A patient's foot lies on this rest while a small robot arm grinds the toenails. Measure x from the arm's axis and z from the table.

Requirements:
- Carry 150 N from a foot 210 mm long and 60 to 85 mm wide, toes at x = -148, heel toward -x.
- A cover 1.5 mm thick is glued on top, and the sole must lie at z = 128.
- Fit over a steel channel 165 mm wide and 17 mm high that ends at x = -310. It has M4 threads in both sides at x = -300 and -155, z = 6.5, and its sides are cut away from x = -198 to -178.
- Anchor a 5 mm elastic cord on both sides at x = -221, z = 70.
- Stay clear of the arm's base, which needs everything beyond x = -120.
- Bare skin may touch any edge.
- Build two a year.

A bridge over the channel that stands on the table keeps the leg's weight off the robot. It is one sheet of 1.2 mm galvanised steel with two folds: 306 mm long, 167.4 mm wide and 126.5 mm high. With 150 N spread over the foot, the top bends with 150 × (165/4 − 60/8) = 5,060 N mm, about 100 MPa over 210 mm of length.

The tall thin sides would drum and bow, so each has two ribs sunk 1 mm. The ribs stop short of the edge and of the bend, and the near one falls in the channel's gap. A turret press makes ribs, holes and the 10 mm corners from one blank before folding.

The cord passes through 6.5 mm holes and is knotted inside. Four more pairs of 4.5 mm holes are not used by the channel's screws. Cut edges and both rims of every hole are broken by 0.3 mm. Breaking the outer rims alone would leave sharp ones inside, where fingers tie the cord and its knots pull against them. The inner rims are broken before the sheet is folded.

The model, in CadQuery:

```python
"""Footrest."""

import math
import cadquery as cq

CLEAR = {1.6: 1.8, 2: 2.4, 2.5: 2.9, 3: 3.4, 4: 4.5, 5: 5.5}
EDGE_BREAK = 0.3  # on the cut edges and both rims of the holes, which hands and the patient's foot meet
CHANNEL_HALF = 82.5
REST_X, REST_H, REST_T, REST_R, REST_CORNER = (-449, -143), 126.5, 1.2, 2, 10
REST_HALF = CHANNEL_HALF + REST_T
RIB_X, RIB_W, RIB_H, RIB_Z = (-338, -188), 13, 1, (3, 113)
REST_SCREW_X, LOW_ROW, HIGH_ROW = (-300, -155), 6.5, 70
CORD_X = -221
REST_HOLES = [*[(x, LOW_ROW, CLEAR[4]) for x in (*REST_SCREW_X, -237, RIB_X[1])], (-266, HIGH_ROW, CLEAR[4]), (RIB_X[1], HIGH_ROW, CLEAR[4]), (CORD_X, HIGH_ROW, 6.5)]


def lead_in(point, out, d, size=0.5):
    """A cone that breaks the rim of a hole at a point on a face; out is the y direction out of the face."""
    x, y, z = point
    return cq.Solid.makeCone(d / 2, d / 2 + size, size, cq.Vector(x, y - out * size, z), cq.Vector(0, out, 0))


def is_cut_edge(edge, t):
    """Both rims round a sheet U that stands on its legs: all edges but the lines of its bends and those across its thickness."""
    box = edge.BoundingBox()
    along_x = edge.geomType() == "LINE" and box.ylen < 0.01 and box.zlen < 0.01
    bend_line = along_x and edge.Center().z > t
    return not bend_line and not math.isclose(edge.Length(), t, abs_tol=0.01)


length = REST_X[1] - REST_X[0]
base = cq.Workplane("XY", origin=(sum(REST_X) / 2, 0, 0))
inside = (
    base.box(length + 2, 2 * CHANNEL_HALF, REST_H - REST_T, centered=(True, True, False))
    .edges("|X and >Z").fillet(REST_R)
)
rest = (
    base.box(length, 2 * REST_HALF, REST_H, centered=(True, True, False))
    .edges("|X and >Z").fillet(REST_R + REST_T)
    .edges("|Y and <Z").fillet(REST_CORNER)
    .cut(inside)
)
rest = rest.edges().filter(lambda e: is_cut_edge(e, REST_T)).chamfer(EDGE_BREAK)

for s in (-1, 1):
    for x in RIB_X:  # sunk ribs; they stop short of the edge and the bend
        rib, groove = [
            cq.Workplane(cq.Plane(origin=(x, s * y, sum(RIB_Z) / 2), xDir=(1, 0, 0), normal=(0, -s, 0)))
            .rect(RIB_W + 2 * RIB_H, RIB_Z[1] - RIB_Z[0] + 2 * RIB_H)
            .extrude(RIB_H, taper=45)
            for y in (CHANNEL_HALF, REST_HALF)
        ]
        rest = rest.union(rib).cut(groove)

for x, z, d in REST_HOLES:
    rest = rest.cut(cq.Workplane("XZ").center(x, z).circle(d / 2).extrude(REST_HALF, both=True))
    face = REST_HALF - (RIB_H if x in RIB_X else 0)
    for s in (-1, 1):
        rest = rest.cut(cq.Workplane(obj=lead_in((x, s * face, z), s, d, EDGE_BREAK)))
        rest = rest.cut(cq.Workplane(obj=lead_in((x, s * (face - REST_T), z), -s, d, EDGE_BREAK)))  # inner rims, broken before folding

result = rest
```
